A toothed belt takes the drive across to a mower's cutting head and needs a guard over its top, ends and outer side. Measure from the head's cross shaft, x forward and z up. The other pulley's axis is at x −183, z +20. Belt and pulleys reach 46 mm from that axis and 47 mm from the cross shaft. The guard hangs on the inner face of a 12 mm steel stand; the pulleys lie 7 to 43 mm inboard of that face, and bolt heads begin 63 mm inboard. The stand has M6 clearance holes at x −47, z +37 and x +47, z +31. The 25 mm shaft passes through it, and an idler's 17 mm sleeve stands on its inner face and adjusts between z −75 and −29 at x −94, with a 76 mm roller on it from 4 to 42 mm inboard. The guard must come off with both in place. Grass and stones fly here; 300 a year.

Shaft and idler stay in place, so the guard has to drop on from above. Its flat face therefore has two slots that are open at the bottom, 32 mm wide for the shaft and 22 mm for the idler's sleeve with a 20 mm washer under it.

The guard is 3 mm S235, laser cut, folded and welded at the three seams between its flanges, stiff enough against stones. The face lies on the stand, 4 mm clear of the pulleys. The idler's roller alone would be only 1 mm from it, which a slightly bowed sheet or a knock would close, so the idler's designer is asked to put an M10 washer, 20 mm across and 2 mm thick, between the idler's sleeve and the stand. That makes it 3 mm and brings the roller, then 6 to 44 mm inboard, in line with the pulleys; the guard isn't to be used without it. Four flanges, to 53 mm from the stand, cover the rear, the top in two slopes, and the front; they end 10 mm beyond the pulleys and 10 mm short of the bolt heads. Under the flanges the belt has at least 5.6 mm of air. The underside stays open, which lets grass fall out.

Two clinch nuts in the face take M6 bolts through the stand, so no loose nut has to be held behind the belt. The front one decides where the front flange stands: 3 mm sheet needs about 6 mm between its 8.7 mm hole and a bend, or folding would pull the hole oval and the nut could work loose. With the flange's upper and lower corners 5 mm further back and 5 mm lower, the hole would end 1.7 mm from the bend; where they are, it has at least 6.6 mm to either bend. Edges are broken by 0.3 mm.

The model, in FreeCAD:

```python
"""Belt hood. It covers the toothed belt between gearbox and cross shaft.
The origin is on the axis of the head's rotor, in the mower's middle plane: the cross shaft is at x -149, z 173, and the stand's inner face at y 150, with inboard toward y 0."""

import FreeCAD as App
import Part
from FreeCAD import Vector
from math import tan

Y = Vector(0, 1, 0)
CLINCH = {4: (5.4, 7.9, 2), 6: (8.7, 11, 4)}  # self-clinching nuts: hole, body, height
SEAM = 0.5  # gap of a welded sheet seam
EDGE_BREAK, EDGE_LEAST = 0.3, 20  # small laser-cut pieces are tumbled and large blanks brushed; the break is drawn on those that a hand meets
SHAFT_D = 25
CROSS = (-149, 173)
SHELL_T = 3
BEND = 2 * SHELL_T  # outer radius of the bends
TIMING_IDLER = (-243, 136)
TIMING_SLOT = (98, 144)
STAND_Y = 150
HOOD_BOLTS = [(-196, 210), (-102, 204)]


def at3(point, y=0):
    return Vector(point[0], y, point[1])


def polygon(points):
    return Part.Face(Part.makePolygon(points + points[:1]))


def upright_slot(x, low, high, width):
    """Cutter through the hood's face, with its end centres at the heights low and high."""
    r = width / 2
    a, b, c, d = [at3(p, STAND_Y) for p in ((x - r, low), (x - r, high), (x + r, high), (x + r, low))]
    wire = Part.Wire([
        Part.LineSegment(a, b).toShape(),
        Part.Arc(b, at3((x, high + r), STAND_Y), c).toShape(),
        Part.LineSegment(c, d).toShape(),
        Part.Arc(d, at3((x, low - r), STAND_Y), a).toShape(),
    ])
    return Part.Face(wire).extrude(-Y * SHELL_T)


def break_edges(plate, edge, least=EDGE_LEAST, seams=()):
    """Chamfers the plate on both faces: cut edges longer than least, but not the roots of the seams."""
    bend_lines = [e for f in plate.Faces if isinstance(f.Surface, Part.Cylinder)
                  for e in f.Edges if isinstance(e.Curve, Part.Line)]
    rims = [e for e in plate.Edges
            if len(e.Vertexes) > 1 and e.Length > least
            and not any(e.isSame(line) for line in bend_lines)
            and all(e.distToShape(Part.Vertex(p))[0] > 2 * SEAM for p in seams)]
    return plate.makeChamfer(edge, rims)


edge = EDGE_BREAK

face = [at3(p, STAND_Y) for p in ((-388, 140), (-388, 252), (-146, 232), (-85, 218), (-85, 159), (-124, 120), (-300, 134))]  # the front bends stay 6.6 off the clinch nut's hole
out = -Y * 53
legs = [(b, (a - b).normalize(), (c - b).normalize()) for a, b, c in zip(face, face[1:4], face[2:])]

# flat face, set back from the four bent edges
first = face[0] + (face[6] - face[0]) * (BEND / (face[6].x - face[0].x))
last = face[4] + (face[5] - face[4]) * (BEND / (face[4].x - face[5].x))
inner = [corner + (u + v) * (BEND / u.cross(v).Length) for corner, u, v in legs]
plate = polygon([first] + inner + [last, face[5], face[6]]).extrude(-Y * SHELL_T)

cutters = [
    upright_slot(CROSS[0], CROSS[1] - 80, CROSS[1], SHAFT_D + 7),
    upright_slot(TIMING_IDLER[0], TIMING_SLOT[0], TIMING_SLOT[1], 22),  # it passes the washer under the idler's sleeve, 20 across
]
for bolt in HOOD_BOLTS:
    cutters.append(Part.makeCylinder(CLINCH[6][0] / 2, SHELL_T, at3(bolt, STAND_Y), -Y))
for cutter in cutters:
    plate = plate.cut(cutter)

# how far flanges and bends end from each corner of the face
runs = [(b - a).normalize() for a, b in zip(face[:4], face[1:5])]
miters = [tan(a.getAngle(b) / 2) for a, b in zip(runs, runs[1:])]
flange_back = [0] + [SHELL_T * m + SEAM / 2 for m in miters] + [0]
bend_back = [0.6] + [max(BEND * m, back) + SHELL_T for m, back in zip(miters, flange_back[1:4])] + [0]  # reliefs where bends meet

sheets = []
for i, run in enumerate(runs):
    inward = Y.cross(run)
    a = face[i] + run * flange_back[i]
    b = face[i + 1] - run * flange_back[i + 1]
    flange = polygon([a - Y * BEND, b - Y * BEND, b + out, a + out])
    sheets.append(flange.extrude(inward * SHELL_T))

    a = face[i] + run * bend_back[i] + inward * BEND
    b = face[i + 1] - run * bend_back[i + 1] + inward * BEND
    section = polygon([a, b, b - Y * SHELL_T, a - Y * SHELL_T])
    sheets.append(section.revolve(a - Y * BEND, run, 90))

cover = plate.multiFuse(sheets).removeSplitter()
cover = break_edges(cover, edge, seams=[corner + out * 0.5 + (u + v) * (SHELL_T / u.cross(v).Length) for corner, u, v in legs])

result = cover
Part.show(result)
```
